One bush is to serve two places in a robotic mower, five pieces per machine and 20,000 a year.

Caster stems, two bushes each:
- Zinc-plated 8 mm rod that swivels freely and must drop 5 mm by its own weight when the mower is lifted, also when wet.
- Seats reamed to 10 mm, in line, with outer faces 31 mm apart.
- The wheel trails 25 mm behind the stem and carries up to 40 N. A washer of 16 mm brings that load up against the lower bush.

Stop button, one bush:
- Plastic stem tapering from 7.85 to 8.15 mm, stroke 3 mm.
- Seat 10 mm and 8.2 mm deep, in a boss 14.4 mm across. The lowest 1.7 mm belongs to an O-ring, which the bush shuts in. The pressed button ends its stroke on the bush.

No grease on the caster stems. Rain, dust and grass sap reach them. Bushes go in with a hand press and must not fall out.

If the caster sticks when lifted, the mower doesn't notice the lift, so free sliding matters more than a close fit. Acetal slides dry and hardly swells in water, which would close the bore.

The bore is 8.3 mm. The outside is 10.1 mm, a press of 0.1 mm in the seat, which closes the bore to about 8.2 mm. That leaves 0.2 mm on the rod and still passes the button's stem at its thickest.

Does the hanging caster jam? Its weight acts at most 25 mm off the stem, and the bushes span 33 mm over their flanges. Friction is then at most 2 × 25 / 33 = 1.5 times the coefficient times the weight. It drops as long as the coefficient stays under 0.66.

A flange 15 mm across and 1 mm thick takes the thrust: 40 N on 122 mm² is 0.3 MPa. It also stops the button. The bush is 7.5 mm long overall, with a chamfered end to start it in its seat. The 6.5 mm under the flange leave the button's O-ring its 1.7 mm. At this number it's moulded to size.

The model, in CadQuery:

```python
"""Stem bush."""

import cadquery as cq

BUSH_OD, BUSH_L, BUSH_FLANGE, BUSH_T = 10, 7.5, 15, 1
STEM_BORE, STEM_GRIP = 8.3, 0.1  # the bore is wide, so that a wet caster still drops by its weight; the grip is added to the outside, for the press in the seat

bore = STEM_BORE
d = BUSH_OD + STEM_GRIP

r, end = d / 2, BUSH_T - BUSH_L
bush = (
    cq.Workplane("XZ")
    .polyline([(bore / 2, end), (r - 0.3, end), (r, end + 0.8), (r, 0), (BUSH_FLANGE / 2, 0), (BUSH_FLANGE / 2, BUSH_T), (bore / 2, BUSH_T)])
    .close()
    .revolve(360, (0, 0, 0), (0, 1, 0))
)

result = bush
```
